This duct leads a fan's air over the engine cylinder of a small helicopter. Datum: the crankshaft's axis, 72 mm above the cylinder's; x right, y forward, z up.

- Fan: 56 mm across, z = 1 to 15, air in from above. A starter must reach the 22 mm cone on top.
- Cylinder: axis at z = -72, pointing aft; fins 44 mm across; its head ends at y = -86 with the glow plug, which needs access.
- Exhaust flange on the left: 30 long, 45 high, centred on y = -28, z = -72.
- Clutch drum: 44 mm across, z = -29.5 to -20.
- Gear that the clutch drives: 52.5 mm across, centred on x = 18, y = 33, z = -16 to -1.
- Side plates: inner faces x = ±36, screw holes at y = -55 and -80, z = -32.
- It also carries two screws of the body's top cover, at x = ±29, y = 32, z = 32, leaning 10° aft.
- Hot fins, fuel and oil. Ten a year.

Round at the fan, square at the cylinder and carrying two slanting posts: printing makes this in one piece, where a mould for ten a year would not pay. I use PA12 with 2 mm walls.

The fan's housing is 64 mm inside, with a 42 mm opening for air and starter and a 58 mm lip round the disc. The duct then runs aft and down. It is 50 mm wide inside, so 3 mm of air passes on each side of the fins, and 3 mm behind the cylinder's head. It ends open, 12 mm below the cylinder's axis.

The side walls are cut back round the exhaust flange, and a 14 mm hole leads to the plug. Four bosses reach out to the side plates and take tapping screws, as do the cover's posts.

Nylon so close to hot fins is the risk. The moving air should protect it, but wall temperature must be measured in a long hover.

The model, in build123d:

```python
"""Fan shroud. About the crankshaft, z from 1 mm below the fan's disc: the air is led aft and down over the cylinder."""

from math import cos, radians, sqrt, tan
from build123d import *

X, Y, Z, O = Vector(1, 0, 0), Vector(0, 1, 0), Vector(0, 0, 1), Vector(0, 0, 0)
SIDES = (1, -1)
CUT = Mode.SUBTRACT
PILOT = 2.3  # for 2.9 tapping screws in nylon
BOOM_X = 18
DRIVE_MODULE = 1.25
CLUTCH_TEETH = 20
LAY_GEAR_TEETH = 40
LAY_PINION_TEETH = 16
MAIN_TEETH = 72
LAY_Y = -sqrt((DRIVE_MODULE * (LAY_PINION_TEETH + MAIN_TEETH) / 2) ** 2 - BOOM_X**2)
ENGINE_Y = LAY_Y - sqrt((DRIVE_MODULE * (CLUTCH_TEETH + LAY_GEAR_TEETH) / 2) ** 2 - BOOM_X**2)
ENGINE_Z = 298
FAN_Z = 370
FAN_H = 15
FAN_R = 28
FRAME_X = 36
SHROUD_BOLTS = [(-140, 338), (-165, 338)]
SHELL_T = 2
COVER_Y, COVER_Z, COVER_SLOPE, COVER_T = 52, 347, 3.2, 1.3
COVER_CROWN = [(22, -24, 57), (43, -92, 63), (41, -480, 15)]  # half width, from the front edge, over the seam
COVER_BOLTS = [(29, -102), (-29, -102), (0, -463)]


def axial(at, along, across=None):
    """A place whose z points along, and whose x points as nearly across as it can."""
    along = Vector(along).normalized()
    across = Vector(across) if across is not None else (X if abs(along.X) < 0.9 else Y)
    return Plane(Vector(at), across - along * across.dot(along), along).location


def point(place, *local):
    return (place * Pos(*local)).position


def heading(place, local=Z):
    return point(place, *local) - place.position


def boss(at, along, d, length, mode=Mode.ADD):
    with Locations(axial(at, along)):
        Cylinder(d / 2, length, align=(Align.CENTER, Align.CENTER, Align.MIN), mode=mode)


def hole(at, along, d, depth):
    boss(at, along, d, depth, CUT)


def block(xs, ys, zs, mode=Mode.ADD):
    with Locations((sum(xs) / 2, sum(ys) / 2, sum(zs) / 2)):
        Box(*(abs(b - a) for a, b in (xs, ys, zs)), mode=mode)


def blend(before, corner, after, radius):
    """Start, middle and end of the arc that rounds a corner; the corner itself if it is sharp."""
    if not radius:
        return [corner]
    way_in, way_out = (corner - before).normalized(), (after - corner).normalized()
    half = radians(way_in.get_angle(way_out)) / 2
    return [corner - way_in * radius * tan(half), corner + (way_out - way_in).normalized() * radius * (1 / cos(half) - 1), corner + way_out * radius * tan(half)]


def rounded_path(corners, radii, closed):
    blends = [blend(corners[k - 1], corner, corners[(k + 1) % len(corners)], radii[k]) for k, corner in enumerate(corners)]
    edges = []
    for k in range(1 - closed, len(corners)):
        assert (blends[k][0] - blends[k - 1][-1]).dot(corners[k] - corners[k - 1]) > 0, f"no room for the radii at {corners[k]}"
        edges.append(Edge.make_line(blends[k - 1][-1], blends[k][0]))
        if radii[k]:
            edges.append(Edge.make_three_point_arc(*blends[k]))
    return Wire(edges)


def outline(corners, plane=Plane.XY):
    """A sketch through corners (u, v) or (u, v, radius)."""
    with BuildSketch(plane) as sketch:
        with BuildLine():
            add(rounded_path([Vector(c[:2]) for c in corners], [c[2] if len(c) == 3 else 0 for c in corners], closed=True))
        make_face()
    return sketch.sketch


def slab(corners, low, high, plane=Plane.XY, mode=Mode.ADD):
    extrude(outline(corners, plane.offset(low)), high - low, dir=plane.z_dir, mode=mode)


def make_tube(d, bore, length):
    with BuildPart() as tube:
        boss(O, Z, d, length)
        hole(O, Z, bore, length)
    return tube.part


COVER = Pos(0, COVER_Y, COVER_Z) * Rot(COVER_SLOPE, 0, 0)
DECK_UP = X.cross(Vector(COVER_CROWN[1]) - Vector(COVER_CROWN[2])).normalized()


def on_deck(x, y):
    """A point on the long top facet of the cover, in the cover's coordinates."""
    _, ridge_y, ridge_z = COVER_CROWN[1]
    return Vector(x, y, ridge_z - (y - ridge_y) * DECK_UP.Y / DECK_UP.Z)


def cover_post(at, length, origin=O):
    """A post under one of the cover's screws."""
    top, down = point(COVER, *(on_deck(*at) - DECK_UP * COVER_T)) - origin, -heading(COVER, DECK_UP)
    boss(top, down, 8, length)
    hole(top, down, PILOT, 10)


ENGINE_AT = Vector(0, ENGINE_Y)

top, duct, low = FAN_H + 1, 25, ENGINE_Z - FAN_Z - 12
with BuildPart() as shroud:
    for s, at in zip(SIDES, COVER_BOLTS):
        cover_post(at, 26, ENGINE_AT + Z * FAN_Z)
        slab([(s * 16, 26), (s * 24, 20), (s * 33, 35), (s * 26, 39)], top - 3, top + SHELL_T)
    for wall, mode in ((SHELL_T, Mode.ADD), (0, CUT)):
        boss((0, 0, 1), Z, 2 * (FAN_R + 4 + wall), top - 1 + wall, mode)
        slab([(-10, 1), (-10, top + wall), (-52, top + wall, 20), (-89 - wall, -8 + wall, 20), (-89 - wall, low), (-30 + wall, low), (-30 + wall, 1)], -duct - wall, duct + wall, Plane.YZ, mode)
    block((-duct - 3, duct + 3), (-47, 0), (low - 1, low + 38), CUT)  # over the exhaust port
    hole((0, -88, ENGINE_Z - FAN_Z), -Y, 14, 4)  # to the glow plug
    for s in SIDES:
        for y, z in SHROUD_BOLTS:
            boss((s * FRAME_X, y - ENGINE_Y, z - FAN_Z), -X * s, 8, FRAME_X - duct - 1)
            hole((s * FRAME_X, y - ENGINE_Y, z - FAN_Z), -X * s, PILOT, 9)
    hole((0, 0, top), Z, 42, SHELL_T)
    with Locations(Z):  # a lip round the fan keeps the air in
        add(make_tube(2 * FAN_R + 9, 2 * FAN_R + 2, SHELL_T))

result = shroud.part
```
